An inspection robot backs onto a dock to charge. This part carries its two live contact pads on the outside of the painted steel tail panel. 120 a year.

Datum: the panel's outer face, midway between the pads.
- The pads are 36 × 28 × 4 mm with 4.5 mm corners, centred 24 mm to each side. They must not twist when their centre screws are tightened.
- Behind each pad is a brass post: a 10 mm spigot, 7 mm long, on a 14 mm shoulder that lies level with the panel's face. The pad's back rests on the spigot's end.
- The panel has a 24 mm opening round each post, and M5 threads 55 mm to each side of the datum. Button heads there are 2.75 mm high and must stay behind the pads' faces.
- 58 V and 10 A, outdoors, in rain. The dock presses each pad with 50 N.

Two live pads on a steel panel call for an insulator that stays stable in the wet. I mill the block from acetal: 130 × 40 × 8 mm with 4 mm corners.

The posts set the thickness. A pad's back lies 7 mm off the panel, so an 8 mm block leaves a seat 1 mm deep, and that is enough to stop the pad from turning. Each seat is 36.3 × 28.3 mm, 0.15 mm clear all round, and 11.7 mm of acetal remains between the two.

The pads stand 3 mm proud. The M5 button heads at ±55 mm rise 2.75 mm, so they stay 0.25 mm behind the contact faces. The posts pass through 10.2 mm holes, and their 14 mm shoulders bear on the block's back. The block spans the panel's 24 mm openings and carries the dock's push to the steel around them.

CAD program (CadQuery, mm):

```python
"""Charging block."""

import cadquery as cq

CLEAR = {3: 3.4, 4: 4.5, 5: 5.5, 6: 6.6, 8: 9}

CONTACT_SCREWS = 55
PAD_Y = 24
BLOCK_T = 8
PAD = (36, 28)
PAD_SEAT = 1

block = (
    cq.Workplane("XY")
    .box(2 * CONTACT_SCREWS + 20, 40, BLOCK_T, centered=(True, True, False))
    .edges("|Z")
    .fillet(4)
)

seats = (
    cq.Workplane("XY", origin=(0, 0, BLOCK_T - PAD_SEAT))
    .pushPoints([(-PAD_Y, 0), (PAD_Y, 0)])
    .rect(PAD[0] + 0.3, PAD[1] + 0.3)
    .extrude(PAD_SEAT)
    .edges("|Z")
    .fillet(4.5)
)
block = block.cut(seats)

for d, x in ((CLEAR[5], CONTACT_SCREWS), (10.2, PAD_Y)):
    block = (
        block.copyWorkplane(cq.Workplane("XY", origin=(0, 0, BLOCK_T)))
        .pushPoints([(-x, 0), (x, 0)])
        .hole(d, BLOCK_T)
    )

result = block
```
